- Job: covers the terminals (200 V, an estimated 370 V at the capacitor) on a fan unit's flat inlet face. No 12 mm finger may enter.
- Datum: fan axis on that face; x right, y up, z outward, in mm.
- Parts inside: x −185 to −95, y −199 to −142, 27 high.
- Motor lead's grommet: at (−157.5, −146), 25 across, 2 high.
- M4 threads, in the earthed steel case, for screws with toothed washers: (−194, −144.2) and (−85, −193.8).
- Supply lead, fitted first: arrives along +y at x −165, z 7, with a grommet for a 10 mm hole in 1 mm sheet.
- Round inlet plate: 1 high from radius 200 to 187, 8 at 181, 13 at 165.
- Guard: a straight side 163 from the axis, facing 60° from −x toward −y.
- Height limit: 44.
- Someone may lean on it with 200 N. Wiped with alcohol and water.
- 2,000 a year.

This cover fits over live parts in a corner already crowded by the inlet plate and guard. It is a box of 1 mm steel, 95 x 64 mm and 30 mm high, laser cut, folded and powder coated for wiping. General machines suit 2,000 a year.

The top leaves 2 mm over the tallest part. A push of 200 N in its middle sags it about 0.015 × 200 × 62² / 18,900 = 0.6 mm. That holds between stiff walls; the feet and a push near a corner are to be tested, since only two feet carry the box.

The walls end 2.5 mm above the face, so the one above the motor lead's grommet has 0.5 mm to spare. Two walls cross the raised inlet plate. Their lower edges step up to 9.5 mm and slope to 14.5 mm at the shared corner, about 1.5 mm above the plate. The gaps stay too small for the finger.

The supply lead is already in place, so its wall has an open notch with a 5 mm radius that slides down over the grommet. Two folded feet with 4.5 mm holes reach the given threads. A steel box over live parts must be earthed, so the toothed washer under each screw's head has to bite through the coat.

The model, in build123d:

```python
"""Cover, drawn about its own middle, which lies at COVER_AT from the fan's axis; z = 0 is the inlet face."""

from math import radians, tan
from build123d import *

T = 1  # sheet; every fold's inside radius is one thickness
SEAM, RELIEF = 0.2, 2.4  # gap and relief at the corners of a pan
M4_CLEAR = 4.5
COVER_L, COVER_W, COVER_H, COVER_GAP = 95, 64, 30, 2.5
COVER_AT = (-139.5, -169)
COVER_STEPS, STEP_LOW, STEP_HIGH, STEP_RAMP = (37, 27), 9.5, 14.5, 5  # where two walls pass over the inlet plate
TAB_W, TAB_X, TAB_Y = 12, 54.5, 24.8
CABLE_X = -165
BUSH_D = 14
BUSH_HOLE = 10
DOWN = (Align.CENTER, Align.CENTER, Align.MAX)


def bent(points, t=T, radii=None):
    """Section of formed sheet, from the corners and radii of its middle line."""
    points = [Vector(p) for p in points]
    ways = [(b - a).normalized() for a, b in zip(points, points[1:])]
    with BuildSketch() as section:
        with BuildLine():
            for side in (-t / 2, t / 2):
                skin = [Vector(-way.Y, way.X) * side for way in ways]
                here = Line(points[0], points[0] + skin[0]) @ 1
                for k, r in enumerate(radii or [1.5 * t] * (len(ways) - 1)):
                    setback = r * tan(radians(ways[k].get_angle(ways[k + 1]) / 2))
                    here = Line(here, points[k + 1] - ways[k] * setback + skin[k]) @ 1
                    here = TangentArc(here, points[k + 1] + ways[k + 1] * setback + skin[k + 1], tangent=ways[k]) @ 1
                Polyline(here, points[-1] + skin[-1], points[-1])
        make_face()
    return section.sketch


def wall(length, depth, rim=0):
    """One side of a pan, its outside on x = 0, with reliefs at its folds and a mitred rim if given."""
    with BuildPart() as side:
        with BuildSketch(Plane.XZ):
            add(bent([(-RELIEF, -T / 2), (-T / 2, -T / 2)] + ([(-T / 2, T / 2 - depth), (-rim, T / 2 - depth)] if rim else [(-T / 2, -depth)])))
        extrude(amount=length / 2 - T - SEAM, both=True)
        with Locations([(0, 0, 0), (0, 0, -depth)] if rim else [(0, 0, 0)]), GridLocations(0, length, 1, 2):
            Box(2 * RELIEF, 2 * RELIEF, 2 * RELIEF, mode=Mode.SUBTRACT)
        for s in (-1, 1):
            split(bisect_by=Plane((0, s * (length / 2 - SEAM), 0), z_dir=(1, -s, 0)))
    return side.part


def pan(length, width, depth, rim=0):
    """Four walls folded down from a face at z = 0, corner to corner; the two at its ends may carry a rim."""
    with BuildPart() as folded:
        Box(length - 2 * RELIEF, width - 2 * RELIEF, T, align=DOWN)
        for across, side, angle in ((length, wall(width, depth, rim), 0), (width, wall(length, depth), 90)):
            with PolarLocations(across / 2, 2, angle):
                add(side)
    return folded.part


def foot(width, reach, t=T):
    """A round-ended foot on z = 0, folded out from a wall whose outside is x = 0; its hole lies at reach."""
    with BuildPart() as tab:
        with BuildSketch(Plane.XZ):
            add(bent([(-t / 2, 4 * t), (-t / 2, t / 2), (2 * reach, t / 2)], t))
        extrude(amount=width / 2, both=True)
        fillet(tab.edges().filter_by(Axis.Z).group_by(Axis.X)[-1], width / 2 - 1)
        with Locations((reach, 0)):
            Hole(M4_CLEAR / 2)
    return tab.part


with BuildPart() as cover:
    add(Pos(0, 0, COVER_H) * pan(COVER_L, COVER_W, COVER_H - COVER_GAP))
    with PolarLocations(COVER_L / 2, 2), Locations((0, -TAB_Y)):
        add(foot(TAB_W, TAB_X - COVER_L / 2))
    walls = (Plane.XZ.offset(-COVER_W / 2), Plane.YZ.offset(COVER_L / 2 - T))
    for plane, end, run in zip(walls, (COVER_L / 2, COVER_W / 2), COVER_STEPS):
        with BuildSketch(plane):
            Polygon((end - run, COVER_GAP), (end, COVER_GAP), (end, STEP_HIGH), (end - run + STEP_RAMP, STEP_LOW), align=None)
        extrude(amount=T, mode=Mode.SUBTRACT)
    with BuildSketch(Plane.XZ.offset(COVER_W / 2)):  # this notch slides over the lead's grommet
        with Locations((CABLE_X - COVER_AT[0], 0)):
            SlotCenterToCenter(BUSH_D, BUSH_HOLE, rotation=90)
    extrude(amount=-T, mode=Mode.SUBTRACT)

result = cover.part
```
